We need a fixed cover over the belt and rails of a moving table, to keep off solder splashes and flux. The table's saddle passes beneath it and rises on both sides.

Datum: motor axis, on the bed's floor; x along the travel, y across, z up. Two end blocks have their outer faces at x -26 and 398, each with M4 threads at y ±25, z 27. Their tops are at z 33.5. The saddle's floor passes at z 31, its cheeks at y ±52, and the table's underside at z 46.5. The deck around is at z 21.5. A steel bar, 25 x 6 mm, will be welded along the middle underneath from x -8 to 380; it must clear the saddle.

Someone will lean on it: allow 50 N at mid-length. We build 300 a year.

The cover can be held only at its ends, over a span of 424 mm, with a saddle moving just below. I fold it from 1.5 mm mild steel, which welds readily to the bar and is then powder coated.

It is 100 mm wide, leaving 2 mm to each cheek, and its top at z 41.5 stays 5 mm under the table. A flat strip has a second moment of 28 mm⁴ and would sag 50 x 424³ / (48 x 205,000 x 28) = 14 mm. Skirts 9 mm deep raise it to about 530 mm⁴ and cut the sag to 0.7 mm, even before the bar is welded in. They end 1.5 mm above the saddle's floor. The bar clears it by 3 mm.

The end flanges reach down to 1 mm above the deck. Each has two 4.5 mm holes and lies against its block's outer face, so once the table is off, the cover lifts off after four screws.

The part in build123d (millimetres):

```python
"""Y cover."""

from itertools import product as combinations
from build123d import *

UP = (0, 0, 1)
RIGHT = (1, 0, 0)
BACK = (0, 1, 0)
CUT = Mode.SUBTRACT


def pm(half, middle=0):
    """Two places, one each side of a middle."""
    return middle - half, middle + half


def grid(x, y, z):
    """Every point that the given coordinates make; each is one number or several."""
    return list(combinations(*(v if isinstance(v, tuple) else (v,) for v in (x, y, z))))


SHEET = 1.5  # all folded pieces; the inside radius is one thickness
RELIEF = 4  # a flange ends this far from the outer corner of a crossing bend
CLEAR = {2.5: 2.9, 3: 3.4, 4: 4.5, 5: 5.5, 6: 6.6}
DECK = 183
STOP_T = 12
STOP_AT = -20
Y_FLOOR = 161.5
Y_REAR_STOP = 392
Y_COVER_HALF, Y_COVER_TOP, Y_COVER_SCREWS, Y_COVER_SCREW_H = 50, 203 - Y_FLOOR, pm(25), 27
Y_OPEN = (STOP_AT - STOP_T / 2, Y_REAR_STOP + STOP_T / 2)


def at(points, way, out=0):
    """Places on a face that looks toward way, each lifted off it by out."""
    way = Vector(way)
    return [Location(Plane(Vector(p) + way * out, x_dir=RIGHT if abs(way.X) < 1e-6 else BACK, z_dir=way)) for p in points]


def block(x, y, z, mode=Mode.ADD):
    """A box between pairs of coordinates."""
    with Locations((min(x), min(y), min(z))):
        Box(*(abs(b - a) for a, b in (x, y, z)), align=Align.MIN, mode=mode)


def drill(points, way, d, depth):
    with Locations(*at(points, way, -depth / 2)):
        Cylinder(d / 2, depth, mode=CUT)


def prism(sketch, axis, ends, mode=Mode.ADD):
    """Extrudes a sketch along X, Y or Z; the sketch is drawn in the other two coordinates."""
    plane, way = {"X": (Plane.YZ, RIGHT), "Y": (Plane.XZ, BACK), "Z": (Plane.XY, UP)}[axis]
    extrude(Pos(Vector(way) * ends[0]) * (plane * sketch), amount=ends[1] - ends[0], dir=way, mode=mode)


def outline(*corners):
    """A polygon; a third number rounds that corner."""
    with BuildSketch() as sketch:
        Polygon(*(c[:2] for c in corners), align=None)
        for c in corners:
            if len(c) == 3:
                fillet(sketch.vertices().sort_by_distance(c[:2])[0], c[2])
    return sketch.sketch


def folded(*points):
    """The section of a sheet whose outer face runs through the points and turns right at each."""
    outer = [Vector(p) for p in points]
    rights = [(b - a).normalized().rotate(Axis.Z, -90) for a, b in zip(outer, outer[1:])]
    inner = [p + (a + b) * (SHEET / (1 + a.dot(b))) for p, a, b in zip(outer, rights[:1] + rights, rights + rights[-1:])]
    faces = [[(p.X, p.Y, r)[:3 if 0 < k < len(side) - 1 else 2] for k, p in enumerate(side)]
             for side, r in ((inner, SHEET), (outer[::-1], 2 * SHEET))]
    return outline(*faces[0], *faces[1])


first, last, foot = Y_OPEN[0] - SHEET, Y_OPEN[1] + SHEET, DECK + 1 - Y_FLOOR
skirt = Y_COVER_TOP - 9
with BuildPart() as part:
    prism(folded((-Y_COVER_HALF, skirt), (-Y_COVER_HALF, Y_COVER_TOP), (Y_COVER_HALF, Y_COVER_TOP), (Y_COVER_HALF, skirt)), "X", (first + RELIEF, last - RELIEF))
    prism(folded((first, foot), (first, Y_COVER_TOP), (last, Y_COVER_TOP), (last, foot)), "Y", pm(Y_COVER_HALF - RELIEF))
    for end in ((first, first + SHEET), (last - SHEET, last)):
        block(end, pm(Y_COVER_HALF), (foot, Y_COVER_TOP - RELIEF))
    drill(grid(last, Y_COVER_SCREWS, Y_COVER_SCREW_H), RIGHT, CLEAR[4], last - first)

result = part.part
```
